- Purpose: joins a robot's rear cross rail to the upright side plate that braces its elevator tower, one at each side.
- The rail's rear face and the plate's inner face meet at 90°. Datum: their corner line, at the rail's mid height.
- The rail is 50.8 mm high with a 3.2 mm wall, closed and reachable only from outside. The plate is 6.35 mm thick.
- Both have two 4.9 mm holes, 15 mm from the corner line, 12.7 mm above and below the datum.
- Load: a hard sideways stop pushes the tower with 100 N, 1.14 m above the rail. Across the tower's 413 mm that makes about 280 N up or down on one side. The same push forward or back is worse: the tower stands on this rail and a front one, 64.8 mm apart between their middles, so the two cleats share 100 × 1.14 / 0.0648 = 1760 N, 880 N each.
- Indoor use, with knocks. Two a year, left and right.

Two faces at a right angle ask for a piece of angle. A 25.4 mm angle with 3.2 mm legs is stock, so the work is one saw cut and four holes in a jig.

It is 46.8 mm long, 2 mm short of the rail's edges at each end. Both legs have the same holes, so one piece serves left and right.

The rail is closed, so blind rivets of 4.8 mm do the joining. A cleat's 880 N puts 440 N on each of the two rivets in a leg. It acts at the heel, 15 mm from them, which adds 880 × 15 / 25.4 = 520 N crosswise. Together that is 680 N a rivet, or 680 / 18.1 = 38 MPa in shear; even an aluminium blind rivet of this size holds about 1000 N. Holes 15 mm from the heel leave room for the rivet tool beside the other leg and 10.4 mm to the leg's edge. The piece stays uncoated.

CAD program (build123d, mm):

```python
"""Gusset cleat."""

import math
from build123d import *

TUBE_W, TUBE_H = 25.4, 50.8  # 2 x 1 inch tube
THIN = 3.2
ANGLE = 25.4  # leg of the 1 x 1/8 inch angle
RIVET_HOLE = 4.9
CLEAT_HOLE = 15  # from the angle's heel
SIDES = (-1, 1)
UP = (0, 0, 1)
RIGHT = (1, 0, 0)
LEFT = (-1, 0, 0)
BACK = (0, 1, 0)
FRONT = (0, -1, 0)


def facing(point, way, x=None):
    """A place whose Z points along way."""
    return Location(Plane(point, x_dir=x or (BACK if abs(way[0]) > 0.9 else RIGHT), z_dir=way))


def tangents(rounds):
    """For each (x, y, r), taken anticlockwise, the directions in which a taut line meets and leaves it; r < 0 is a hollow."""
    leave = [math.atan2(b[1] - a[1], b[0] - a[0]) - math.acos((a[2] - b[2]) / math.dist(a[:2], b[:2])) for a, b in zip(rounds, [*rounds[1:], rounds[0]])]
    return [(leave[k - 1], leave[k - 1] + (leave[k] - leave[k - 1]) % math.copysign(math.tau, c[2])) for k, c in enumerate(rounds)]


def rim(circle, angle):
    return circle[0] + circle[2] * math.cos(angle), circle[1] + circle[2] * math.sin(angle)


def wrapped(*rounds):
    """The face inside a line drawn taut round circles."""
    turns, edges = tangents(rounds), []
    for k, (circle, (meet, leave)) in enumerate(zip(rounds, turns)):
        last = rim(rounds[k - 1], turns[k - 1][1])
        if math.dist(last, rim(circle, meet)) > 1e-6:
            edges.append(Edge.make_line(last, rim(circle, meet)))
        if circle[2]:
            edges.append(Edge.make_three_point_arc(*(rim(circle, a) for a in (meet, (meet + leave) / 2, leave))))
    return Face(Wire(edges))


def rounded(*corners):
    """The face inside corners (x, y) or (x, y, fillet), taken anticlockwise."""
    rounds = []
    for before, corner, after in zip([corners[-1], *corners], corners, [*corners[1:], corners[0]]):
        p, r = Vector(corner[:2]), corner[2] if len(corner) > 2 else 0
        a, b = (Vector(before[:2]) - p).normalized(), (Vector(after[:2]) - p).normalized()
        centre = p + (a + b).normalized() * (r / math.sin(math.radians(a.get_angle(b)) / 2)) if r else p
        rounds.append((centre.X, centre.Y, math.copysign(r, b.cross(a).Z)))
    return wrapped(*rounds)


def holes(d, points, way=UP, depth=None):
    """Holes along way: through all, or from each point to a depth."""
    with Locations(*(facing(p, way) for p in points)):
        Hole(d / 2, depth)


def prism(face, z0, z1, mode=Mode.ADD):
    extrude(Pos(0, 0, z0) * face, z1 - z0, dir=UP, mode=mode)


def angle_section(leg, wall, rise=None):
    return rounded((0, 0), (leg, 0), (leg, wall), (wall, wall), (wall, rise or leg), (0, rise or leg))


with BuildPart() as cleat:
    prism(angle_section(ANGLE, THIN), -TUBE_H / 2 + 2, TUBE_H / 2 - 2)
    holes(RIVET_HOLE, [(CLEAT_HOLE, 0, s * TUBE_W / 2) for s in SIDES], FRONT, THIN)
    holes(RIVET_HOLE, [(0, CLEAT_HOLE, s * TUBE_W / 2) for s in SIDES], LEFT, THIN)

result = cleat.part
```
